A workshop compressor's 30 kg motor drives the air end above it through two V-belts. This part carries both. 1,500 a year.

Datum: x = 0 is the face both bolt to, with the motor on the +x side; y = 0 is the plane of the shafts; z = 0 is the top of the rubber mounts.

- Motor: shaft 28 at z 153.5, adjustable 15 up and down. Four M12 bolts at 76 from its axis in y and z clamp its slide.
- An M10 bolt at x 28, y -92 moves the slide by a lug at z 303.
- Air end: axis at z 434.3; M8 bolts at y -38 and 78, 38 above and below it. A 76 boss passes through.
- Belts: at x -40, pulling the shafts together with about 600 N.
- Two welded runners lead to the mounts: outer faces at y ±140.2, x 12 to 290, z 0 to 130.
- Belt guards: M6 at x 20, z 160 and 350, on faces at y ±145. Up to z 380 their side toward the motor is open and needs closing, down to z -20; above that their own skirts close it on both sides of the air end.

Both machines hang on one upright face, so their shafts stay parallel wherever the motor is set. The frame is 4.76 mm S235, laser-cut and folded to a channel 290 wide. The cheeks stiffen the web against the belts' pull and give the runners and guards a face to join.

- **Air end plate.** Above the cheeks the web runs on as a flat plate 156 wide. At the two lower bolt holes, where the boss's hole also begins, 130 of that is left: 600 N × 37 mm / (130 × 4.76² / 6) = 45 MPa, low for S235.
- **Motor slots.** They are 42 long: 30 of travel plus the 12 mm bolt. The opening between them, 140 wide and 170 high, clears the shaft over the whole travel.
- **Tension lug.** It is folded from the same sheet at z 400, so it needs no weld. A gap of 14 beside the air end plate lets it bend on its own.
- **Apron.** The web continues down to z -20 and closes the guard without another piece.

The part in OpenSCAD (millimetres):

```openscad
// Drive frame. An upright channel that carries the motor below and the air end above.

$fn = 192;
eps = 0.01;

CLEAR_6 = 6.6;  // ISO 273
CLEAR_8 = 9;
DECK_Z = 610;
TRAY_T = 1.52;
FLOOR_Z = DECK_Z + TRAY_T;
MOTOR_Z = 795;
FRAME_T = 4.76;
FRAME_HALF = 145;
CHEEK_W = 60;
FRAME_LUG_Z = 400;
MOUNT_H = 30;
FRAME_Z = FLOOR_Z + MOUNT_H;
TAKE_UP = 15;
SLACKEN = 15;
TENSION_X = 28;
TENSION_Y = -92;
LUG_W = 40;
LUG_L = 46;
FRAME_LUG_W = 56;
MOTOR_PCD = 215;
MOTOR_HOLES = [for (a = [45:90:315]) MOTOR_PCD / 2 * [cos(a), sin(a)]];
LARGE_PD = 132;
SMALL_PD = 90;
BELT_L = 912;
FREE_BELT = BELT_L - PI * (LARGE_PD + SMALL_PD) / 2;
CENTRES = (FREE_BELT + sqrt(pow(FREE_BELT, 2) - 2 * pow(LARGE_PD - SMALL_PD, 2))) / 4;
GUARD_Z0 = 10 - MOUNT_H;
GUARD_H = 510;
GUARD_BOLT_X = 20;
GUARD_BOLTS_Z = [160, 350];
SEAL_COVER_D = 76;
AIR_END_HOLES = [for (x = [-38, 78], y = [-38, 38]) [x, y]];

cheek_h = FRAME_LUG_Z - 20;
motor_z = MOTOR_Z - FRAME_Z;
air_end_z = motor_z + CENTRES;
travel = TAKE_UP + SLACKEN;

// Sheet bends: inside radius FRAME_T, outside radius twice that.
bend_r = FRAME_T;
bend_R = 2 * FRAME_T;

function arc(c, r, a0, a1, n = $fn / 4) =
    [for (i = [0:n]) let (a = a0 + (a1 - a0) * i / n) c + r * [cos(a), sin(a)]];

// A y-z profile, extruded along x from start to end.
module side(start, end) {
    translate([start, 0, 0])
        rotate([90, 0, 90])
            linear_extrude(end - start) children();
}

// An x-z profile, extruded along y from start to end.
module front(start, end) {
    translate([0, end, 0])
        rotate([90, 0, 0])
            linear_extrude(end - start) children();
}

// An upright slot, with its length between centres.
module slot(length, d) {
    hull()
        for (y = [-length / 2, length / 2])
            translate([0, y]) circle(d = d);
}

module channel() {
    c = [FRAME_T, FRAME_HALF - bend_R];
    d = [c.x, -c.y];
    difference() {
        translate([0, 0, 18])
            linear_extrude(cheek_h - 18)
                polygon(concat(
                    [[CHEEK_W, FRAME_HALF]],
                    arc(c, bend_R, 90, 180),
                    arc(d, bend_R, 180, 270),
                    [[CHEEK_W, -FRAME_HALF], [CHEEK_W, -FRAME_HALF + FRAME_T]],
                    arc(d, bend_r, 270, 180),
                    arc(c, bend_r, 180, 90),
                    [[CHEEK_W, FRAME_HALF - FRAME_T]]
                ));
        front(-FRAME_HALF - eps, FRAME_HALF + eps)
            polygon([
                [CHEEK_W - 20 - eps, cheek_h + eps],
                [CHEEK_W + eps, cheek_h - 20 - eps],
                [CHEEK_W + eps, cheek_h + eps]
            ]);
    }
}

// apron that closes the belt guard
module apron() {
    translate([-FRAME_T, -FRAME_HALF + 10, GUARD_Z0])
        cube([FRAME_T, 2 * FRAME_HALF - 20, 18 - GUARD_Z0 + 1]);
}

module air_end_plate() {
    side(-FRAME_T, 0)
        hull()
            for (y = [-58 + 12, 98 - 12], z = [cheek_h - 30 + 12, GUARD_H - 6 - 12])
                translate([y, z]) circle(12);
}

module tension_lug() {
    c = [FRAME_T, FRAME_LUG_Z - bend_R];
    y1 = TENSION_Y + LUG_W / 2;
    front(y1 - FRAME_LUG_W, y1)
        polygon(concat(
            [[LUG_L, FRAME_LUG_Z]],
            arc(c, bend_R, 90, 180),
            [[-FRAME_T, cheek_h - 10], [0, cheek_h - 10]],
            arc(c, bend_r, 180, 90),
            [[LUG_L, FRAME_LUG_Z - FRAME_T]]
        ));
}

module web_openings() {
    side(-FRAME_T - eps, eps) {
        translate([0, motor_z + (SLACKEN - TAKE_UP) / 2]) {
            slot(travel, 140);
            for (p = MOTOR_HOLES)
                translate(p) slot(travel + 12 - 12.4, 12.4);
        }
        translate([0, air_end_z]) {
            circle(SEAL_COVER_D / 2 + 0.2);
            for (p = AIR_END_HOLES)
                translate(p) circle(d = CLEAR_8);
        }
    }
}

module guard_holes() {
    front(-FRAME_HALF - eps, FRAME_HALF + eps)
        for (z = GUARD_BOLTS_Z)
            translate([GUARD_BOLT_X, z]) circle(d = CLEAR_6);
}

difference() {
    union() {
        channel();
        apron();
        air_end_plate();
        tension_lug();
    }
    web_openings();
    guard_holes();
    translate([TENSION_X, TENSION_Y, FRAME_LUG_Z - FRAME_T - eps])
        cylinder(d = 10.3, h = FRAME_T + 2 * eps);
}
```
